An actuator turns valves through this shaft: 40 N m rated, 55 N m at up to 36,500 starts. Positions are in mm from the valve flange, plus toward the valve.

- Coupling: 12 bore, with a hardened 5 mm cross pin at +34; room to +50.
- Seal: 25 mm lip, 4 wide, from -4.5 to -0.5; the seal is pushed on from the valve's end.
- Front bearing: 25 bore, -13.5 to -6.5.
- Gear wheel: 25 bore, 19.5 long, -35 to -15.5, warmed and fitted from the rear. It must not slip at three times the peak; an 8 x 7 x 18 key and a circlip back it up.
- Rear bearing: 12 bore, -44.5 to -38.5.
- A 4 mm sensor spindle is bonded into the rear end.
- The outer end is wet at times and gets no upkeep.
- 2,000 shafts a year.

The cross hole decides the steel. Plain torsion in 12 mm is 118 MPa at 40 N m, and the hole's edge raises it about 4.4 times, to 520. At 55 N m it is 720. Stainless 420 hardened through to 46 HRC yields at 1,200 and resists rust without a plating that could crack. The hole is countersunk at both ends, and a 0.8 mm radius eases the step behind the 12 mm end.

The shaft is turned, milled for key and pin, hardened, then ground. The wheel's seat is 25.035 mm: the 0.035 mm of interference carries about three times the peak by friction. A 28 mm shoulder separates wheel and front bearing, and a 15 mm step stops the rear one. A taper 2.2 mm long lets the seal's lip slide on uncut. Two 1.2 mm holes in the collar take a pin spanner.

The model, in OpenSCAD:

```openscad
// Output shaft.

$fn = 96;
eps = 0.01;

LEAD_IN = 0.5;
EDGE_BREAK = 0.3;
JOINT_Z = -38.5;
// Bearings: static rating against the highest load at peak torque. This shaft runs in OUTPUT_BALL, at its front, and REAR_BALL
OUTPUT_BALL = [25, 37, 7];  // 6805: 2.6 kN against 1.15
REAR_BALL = [12, 24, 6];  // 6901: 1.46 kN against 0.9
SLIDING = -0.03;
SLIP = -0.02;
BEARING_FIT = 0.01;
RELIEF_W = 1;
RELIEF_DEPTH = 0.2;
OUTPUT_BALL_Z = -13.5;
REAR_BALL_Z = JOINT_Z - REAR_BALL[2];

// The wheel's hub, its key and its circlip
WHEEL_FACE_Z = -15.5;
WHEEL_BORE = 25;
HUB_LENGTH = 19.5;
HUB_INTERFERENCE = 0.035;
KEY_WIDTH = 8;
KEY_HEIGHT = 7;
KEY_LENGTH = 18;
KEY_IN_SHAFT = 4;
GROOVE_D = 23.9;
GROOVE_W = 1.3;

SHAFT_D = 12;
SHAFT_COLLAR_Z = -0.5;
SHAFT_ROOT_R = 0.8;
CROSS_D = 5;
CROSS_SINK_D = 6.4;
CROSS_Z = 34;
LIP_SEAL = [25, 32, 4];
SHAFT_END_Z = 45;
SEAL_LEAD = [1.25, 2.2];  // DIN 3760 lead-in for the lip, radial and along the shaft
// each bears on an inner ring only
SHOULDER_D = 28;
ABUTMENT_D = 15;
ABUTMENT_L = 0.6;
SHAFT_GROUND_D = SHAFT_D - 0.02;  // 12 h8
SPANNER_PCD = 18.5;
SPANNER_D = 1.2;
SPANNER_DEPTH = 3;
SPANNER_ANGLE = 120;
SPINDLE_D = 4;
SPINDLE_DEPTH = 9;
SPINDLE_SEAT = SPINDLE_D - SLIP;

HUB_Z = WHEEL_FACE_Z - HUB_LENGTH;

// Half of the stepped shaft, from its rear end to its front end.
module shaft_section() {
    spindle = SPINDLE_SEAT / 2;
    rear = (REAR_BALL[0] + BEARING_FIT) / 2;
    rear_relief = REAR_BALL[0] / 2 - RELIEF_DEPTH;
    abutment_z = JOINT_Z + ABUTMENT_L;
    pilot = (WHEEL_BORE + SLIDING) / 2;
    seat = (WHEEL_BORE + HUB_INTERFERENCE) / 2;
    ball = (OUTPUT_BALL[0] + BEARING_FIT) / 2;
    ball_relief = OUTPUT_BALL[0] / 2 - RELIEF_DEPTH;
    ball_end = OUTPUT_BALL_Z + OUTPUT_BALL[2];
    track = (LIP_SEAL[0] + SLIDING) / 2;
    front = SHAFT_GROUND_D / 2;

    polygon(concat(
        [
            // spindle's bore
            [0, REAR_BALL_Z + SPINDLE_DEPTH],
            [spindle, REAR_BALL_Z + SPINDLE_DEPTH],
            [spindle, REAR_BALL_Z + EDGE_BREAK],
            [spindle + EDGE_BREAK, REAR_BALL_Z],
            // rear journal
            [rear - LEAD_IN, REAR_BALL_Z],
            [rear, REAR_BALL_Z + LEAD_IN],
            [rear, JOINT_Z - RELIEF_W],
            [rear_relief, JOINT_Z - RELIEF_W],
            [rear_relief, JOINT_Z],
            [ABUTMENT_D / 2, JOINT_Z],
            [ABUTMENT_D / 2, abutment_z],
            // a pilot for the hub, the circlip's groove, and the seat
            [pilot - EDGE_BREAK, abutment_z],
            [pilot, abutment_z + EDGE_BREAK],
            [pilot, HUB_Z - GROOVE_W],
            [GROOVE_D / 2, HUB_Z - GROOVE_W],
            [GROOVE_D / 2, HUB_Z],
            [seat, HUB_Z],
            [seat, WHEEL_FACE_Z],
            [SHOULDER_D / 2, WHEEL_FACE_Z],
            [SHOULDER_D / 2, OUTPUT_BALL_Z],
            // front journal
            [ball_relief, OUTPUT_BALL_Z],
            [ball_relief, OUTPUT_BALL_Z + RELIEF_W],
            [ball, OUTPUT_BALL_Z + RELIEF_W],
            [ball, ball_end],
            // lip seal's track
            [track, ball_end],
            [track, SHAFT_COLLAR_Z - SEAL_LEAD[1]],
            [track - SEAL_LEAD[0], SHAFT_COLLAR_Z]
        ],
        // root of the output end
        [for (i = [0 : 16])
            let (a = 270 - 90 * i / 16)
            [front + SHAFT_ROOT_R * (1 + cos(a)), SHAFT_COLLAR_Z + SHAFT_ROOT_R * (1 + sin(a))]],
        [
            [front, SHAFT_END_Z - LEAD_IN],
            [front - LEAD_IN, SHAFT_END_Z],
            [0, SHAFT_END_Z]
        ]
    ));
}

// The keyseat, from its floor outwards.
module keyseat() {
    translate([WHEEL_BORE / 2 - KEY_IN_SHAFT, 0, HUB_Z + HUB_LENGTH / 2])
        rotate([0, 90, 0])
            linear_extrude(KEY_HEIGHT)
                hull()
                    for (side = [-1, 1])
                        translate([side * (KEY_LENGTH - KEY_WIDTH) / 2, 0])
                            circle(d = KEY_WIDTH);
}

// A hole across the shaft, countersunk at both ends.
module cross_hole() {
    translate([0, 0, CROSS_Z]) {
        rotate([0, 90, 0])
            cylinder(d = CROSS_D, h = SHAFT_D, center = true);
        for (a = [0, 180])
            rotate(a)
                translate([(SHAFT_D - CROSS_SINK_D) / 2, 0, 0])
                    rotate([0, 90, 0])
                        cylinder(d1 = 0, d2 = CROSS_SINK_D, h = CROSS_SINK_D / 2);
    }
}

module spanner_holes() {
    for (a = [0, 180])
        rotate(SPANNER_ANGLE + a)
            translate([SPANNER_PCD / 2, 0, SHAFT_COLLAR_Z - SPANNER_DEPTH])
                cylinder(d = SPANNER_D, h = SPANNER_DEPTH + eps);
}

// rear end on z = 0
translate([0, 0, -REAR_BALL_Z])
    difference() {
        rotate_extrude() shaft_section();
        keyseat();
        cross_hole();
        spanner_holes();
    }
```
